The electrics of an AGV are reached through one side of its cabinet. We need the panel that closes that side and faces the docking station.

From the centre of the opening, which is 360 mm square between frame tubes: ledges at left and right lie 2 mm behind the outer face. They have M4 threads at (±162, ±130) and 8 mm holes at (±162, ±150). Pins of 5 mm, welded to the panel's back, will rest in the upper two holes, so that it hangs by itself once its screws are out.

An optical link sits behind the panel, 105 mm above centre. It looks out through a window of at least 28 x 14 mm and has two M4 threads 48 mm apart. A recessed handle, body 92 x 52 mm with screws on 100 x 58 mm, goes 15 mm below centre.

One person lifts the panel off. 100 a year; indoor use.

The ledges lie 2 mm back, so 2 mm DC01 brings the panel flush with the frame. It weighs about 2 kg, easy to lift with one hand on the handle.

It is 357 mm square, for a 1.5 mm seam all round. The four screw holes are 5.5 mm for M4 screws, which gives 0.75 mm of play each way. On its 5 mm pins in 8 mm holes the panel can hang 1.5 mm low, so it is lifted about 1 mm by the handle while the first screws find their threads. The metal at (±162, 150) stays plain for the pins.

The link's window is 30 x 16 mm, with 4.5 mm holes beside it on 48 mm. The handle gets a 93 x 53 mm cut-out and four more 4.5 mm holes.

All of this is one flat laser cut. The sheet needs no folded edges, since ledges back it on both sides. Powder coat follows once the pins are welded on.

CAD program (build123d, mm):

```python
"""Dock panel."""

from functools import cache
from build123d import *

DECK_Z = 430
HANDLE_PITCH = (100, 58)
HANDLE_CUT = (93, 53)
CLEAR = {3: 3.4, 4: 4.5, 5: 5.5, 6: 6.6, 8: 9}  # ISO 273 medium
CABINET_L, CABINET_TOP, TUBE_W = 410, 845, 25
TOP_T = 5
UPRIGHT_L = CABINET_TOP - TOP_T - DECK_Z - 2 * TUBE_W
CABINET_MID = DECK_Z + TUBE_W + UPRIGHT_L / 2
COVER_T = 2
COVER_GAP = 1.5
COVER_SCREW_IN = 18
COVER_SCREW_PITCH = 260
DOCK_HANDLE_Z = 620
SIDE_OPENING = CABINET_L - 2 * TUBE_W
LINK_Z, LINK_PITCH, LINK_WINDOW = 740, 48, (30, 16)
CUT = Mode.SUBTRACT


def grid(x, y):
    return [(i * x / 2, j * y / 2) for i in (-1, 1) for j in (-1, 1)]


def pair(pitch):
    return [(-pitch / 2, 0), (pitch / 2, 0)]


@cache
def cabinet_panel(opening):
    with BuildPart() as part:
        with BuildSketch():
            RectangleRounded(opening - 2 * COVER_GAP, UPRIGHT_L - 2 * COVER_GAP, 1)
        extrude(amount=COVER_T)
    return part.part


with BuildPart() as part:
    add(cabinet_panel(SIDE_OPENING))
    with BuildSketch():
        with GridLocations(SIDE_OPENING - 2 * COVER_SCREW_IN, COVER_SCREW_PITCH, 2, 2):
            Circle(CLEAR[5] / 2)
        for z, window, holes in ((LINK_Z, LINK_WINDOW, pair(LINK_PITCH)), (DOCK_HANDLE_Z, HANDLE_CUT, grid(*HANDLE_PITCH))):
            with Locations((0, z - CABINET_MID)):
                RectangleRounded(*window, 4)
                with Locations(*holes):
                    Circle(CLEAR[4] / 2)
    extrude(amount=COVER_T, mode=CUT)

result = part.part
```
